- Closes a micro servo's underside, keeps motor and control board in place and helps to hold the lead.
- Datum: middle of the footprint at the base; x toward the lead, z upward, mm.
- Meets a 22.6 x 12 case at z 5.5. Above, it is open from x -1.4 to 10.4, y ±5.1, bar 1.75 mm posts in the x+ corners.
- Motor at x -6.3: 10 mm round, with two flats 8 mm apart in x, rear face z 2.6; two solder tags at y ±3.2 reach down to z 1.3.
- Board: 0.8 thick, underside z 6.0, edges 0.2 mm inside the case's opening. Ribs in the case stop it from above at z 7.0.
- Four screws, diameter 1, heads 1.8 x 0.5, at x ±9.95, y ±4.65. Heads mustn't stand out below z 0.
- Lead: flat, 3 x 1, centred on z 5.5 at the x+ end. A ridge in the case presses on it from above, down to z 5.88. It gets pulled.
- Dry use, 0 to 50 °C.
- 500,000 pieces a year.

This is a shallow tray, moulded in glass-filled nylon so that it stays flat under four screw heads. The corners are stepped up by 0.8 mm, which puts the 0.5 mm heads 0.3 mm above the base. The floor rises over the steps to keep its 1 mm thickness.

Six lugs stand 0.5 mm above the seam. They enter the open part of the case, locate the cover there and carry the board on their tops at z 6.0, so no extra fastener is needed. They are 0.8 mm wide at the seam, narrow above it and widen below it to 0.88 mm at the floor, so they leave the mould freely. If they were 0.8 mm at the floor instead, their draft would narrow them to 0.72 mm at the seam, and the upper parts would catch in the mould by 0.04 mm on each free side. Two ribs end 0.2 mm below the motor: they keep it from leaving its seat but don't clamp it. Between them the floor lies at z 1.0, which clears the solder tags by 0.3 mm.

Half of the lead's notch is here, with a ridge across it up to z 5.12. Against the ridge above, that leaves 0.76 mm for a 1 mm lead, which grips it. The pin gate's mark sits in a shallow well in the base.

The part in build123d (millimetres):

```python
"""Bottom cover."""

import math
from build123d import *

LENGTH = 22.6
WIDTH = 12
CORNER = 1
WALL = 0.9
ROOF = 1
DRAFT = 0.5
EDGE = 0.15
SEAM_Z = 5.5
TOWER_DRAFT = 1
STEP, STEP_Z = 2.4, 0.8
SCREW_INSET = 1.35
SCREW_HOLE = 1.1
POST_R = 1.3
SCREWS = [(sx * (LENGTH / 2 - SCREW_INSET), sy * (WIDTH / 2 - SCREW_INSET)) for sx in (-1, 1) for sy in (-1, 1)]
STAGES = [
    (0.2, 9, 47, 0.75, 1.21, 4.82, 0.8),
    (0.25, 9, 39, 0.8, 1.52, 5, 1.2),
    (0.4, 7, 23, 0.6, 1.97, 4.8, 2.1),
    (0.4, 7, 23, 0.3, 1.91, 4.85, 4.2),
]
MODULE, PINION, WHEEL, SHIFT, PINION_TIP, WHEEL_TIP, FACE = zip(*STAGES)
CENTRES = [m * (p + w) / 2 for m, p, w in zip(MODULE, PINION, WHEEL)]
OUTPUT_X = 5.3
PIN_X = OUTPUT_X - CENTRES[3]
MOTOR_X = PIN_X - CENTRES[0]
PASSING = 0.2  # between what must neither rub nor be clamped
GATE_WELL = (1.2, 0.15)  # keeps a pin gate's mark below the face: diameter, depth
ROOM_L, ROOM_W = LENGTH - 2 * WALL, WIDTH - 2 * WALL
DECK_UNDER = 14.6
REGISTER_PLAY = 0.05
MOTOR_ROOM, SCREW_WAY = 0.3, 1.3  # the pocket over the can, and its corners' diameter round the screws, at the seam
RIB = 0.8
RIBS_X = (0.4, 3.4, 7.2)
END_LUG_Y = 2.4
ROOT_R = 0.25
MOTOR_D, MOTOR_FLATS, MOTOR_L = 10, 8, 12
BAY_X = MOTOR_X + MOTOR_FLATS / 2 + WALL
BOARD_Z = 6
CORE_D = 1
RIDGE_R, RIDGE_BITE = 0.3, 0.12
UP = (Align.CENTER, Align.CENTER, Align.MIN)


def level(z):
    return Plane.XY.offset(z)


def slope(height):
    """What the case's draft takes off a side over that height."""
    return height * math.tan(math.radians(DRAFT))


def edges_at(builder, z):
    """The edges at that height that the last feature left."""
    return builder.edges(Select.LAST).filter_by(Plane.XY).filter_by_position(Axis.Z, z - 0.01, z + 0.01)


def corner_squares(radius):
    """Squares that reach in from the case's four corners, rounded about the screws."""
    reach = 2 * SCREW_INSET
    with BuildSketch(mode=Mode.PRIVATE) as squares:
        with Locations(*[(x + math.copysign(reach, x), y + math.copysign(reach, y)) for x, y in SCREWS]):
            RectangleRounded(2 * (reach + radius), 2 * (reach + radius), radius)
    return squares.sketch


def room_outline(inset=0):
    """The inside of the case, between its walls and its four screw posts."""
    posts = corner_squares(POST_R + inset)
    with BuildSketch(mode=Mode.PRIVATE) as room:
        Rectangle(ROOM_L - 2 * inset, ROOM_W - 2 * inset)
        add(posts, mode=Mode.SUBTRACT)
    return room.sketch


def side_ribs(places, reach):
    """Pairs of ribs along the side walls, reaching out to that distance from the middle."""
    inner = ROOM_W / 2 - RIB
    with BuildSketch(mode=Mode.PRIVATE) as ribs:
        with Locations(*[(x, side * (inner + reach) / 2) for x in places for side in (-1, 1)]):
            Rectangle(RIB, reach - inner)
    return ribs.sketch


def cover_lugs(past):
    """Six lugs round the bay's edge, which end that far past the walls' inner faces."""
    sides = side_ribs((BAY_X + REGISTER_PLAY + RIB / 2, RIBS_X[-1]), ROOM_W / 2 + past)
    with BuildSketch(mode=Mode.PRIVATE) as lugs:
        add(sides)
        with Locations(*[(ROOM_L / 2 - RIB, side * END_LUG_Y) for side in (-1, 1)]):
            Rectangle(RIB + past, RIB, align=(Align.MIN, Align.CENTER))
    return lugs.sketch


def motor_pocket(grow=0):
    """The motor's room in the middle case and the cover. Two screws pass through its outer corners, 0.4 clear of the can."""
    with BuildSketch(mode=Mode.PRIVATE) as pocket:
        with Locations((MOTOR_X, 0)):
            RectangleRounded(MOTOR_FLATS + MOTOR_ROOM + grow, MOTOR_D + MOTOR_ROOM + grow, WALL / 2)
        with Locations(*SCREWS[:2]):
            Circle((SCREW_WAY + grow) / 2)
    return pocket.sketch


def lead_notch():
    """Half of it lies in the cover and half in the middle case."""
    with BuildSketch(Plane.YZ.offset(ROOM_L / 2 - WALL / 2), mode=Mode.PRIVATE) as notch:
        with Locations((0, SEAM_Z)):
            SlotCenterToCenter(2 * CORE_D, CORE_D)
    return notch.sketch


def lead_ridge(side):
    """Lies across the notch, above (1) or below (-1) the lead. The two squeeze it by a quarter, and take its pull off the solder."""
    with BuildSketch(Plane.XZ, mode=Mode.PRIVATE) as ridge:
        with Locations(((LENGTH - WALL) / 2, SEAM_Z + side * (CORE_D / 2 - RIDGE_BITE + RIDGE_R))):
            Circle(RIDGE_R)
    return ridge.sketch


motor_z = DECK_UNDER - MOTOR_L - PASSING
with BuildPart() as cover:
    with BuildSketch(level(SEAM_Z)):
        RectangleRounded(LENGTH, WIDTH, CORNER)
    extrude(amount=-SEAM_Z, taper=DRAFT)
    fillet(cover.edges().group_by(Axis.Z)[0], EDGE)
    extrude(level(SEAM_Z) * room_outline(), ROOF - SEAM_Z, taper=DRAFT, mode=Mode.SUBTRACT)
    fillet(edges_at(cover, ROOF), ROOT_R)

    # Stepped corners for the screw heads, and the floor that rises over them
    rise, room = corner_squares(STEP - SCREW_INSET + WALL), room_outline(-EDGE)
    with BuildSketch(level(ROOF)):
        add(rise)
        add(room, mode=Mode.INTERSECT)
    extrude(amount=STEP_Z)
    extrude(corner_squares(STEP - SCREW_INSET), STEP_Z, mode=Mode.SUBTRACT)

    # The motor's pocket goes on down to that floor
    extrude(level(SEAM_Z) * motor_pocket(), ROOF + STEP_Z - SEAM_Z, taper=DRAFT, mode=Mode.SUBTRACT)

    # Lugs enter the bay, locate the cover and carry the board. They widen from the seam down, which leaves no undercut there
    extrude(level(SEAM_Z) * cover_lugs(2 * EDGE), ROOF - SEAM_Z, taper=-DRAFT)
    extrude(level(SEAM_Z) * cover_lugs(-REGISTER_PLAY / 2), BOARD_Z - SEAM_Z, taper=10 * TOWER_DRAFT)

    # Two ribs stop the motor from leaving its seat
    with BuildSketch(level(ROOF)):
        with Locations((MOTOR_X, 0)):
            with GridLocations(MOTOR_FLATS - RIB, 0, 2, 1):
                Rectangle(2 * RIB, RIB)
    extrude(amount=motor_z - ROOF)

    with Locations(*[(x, y, STEP_Z) for x, y in SCREWS]):
        Cone(SCREW_HOLE / 2, SCREW_HOLE / 2 + slope(SEAM_Z), SEAM_Z - STEP_Z, align=UP, mode=Mode.SUBTRACT)
    Cone(GATE_WELL[0] / 2 + GATE_WELL[1], GATE_WELL[0] / 2, GATE_WELL[1], align=UP, mode=Mode.SUBTRACT)

    extrude(lead_notch(), 2 * WALL, mode=Mode.SUBTRACT)
    extrude(lead_ridge(-1), 2 * CORE_D, both=True)

result = cover.part
```
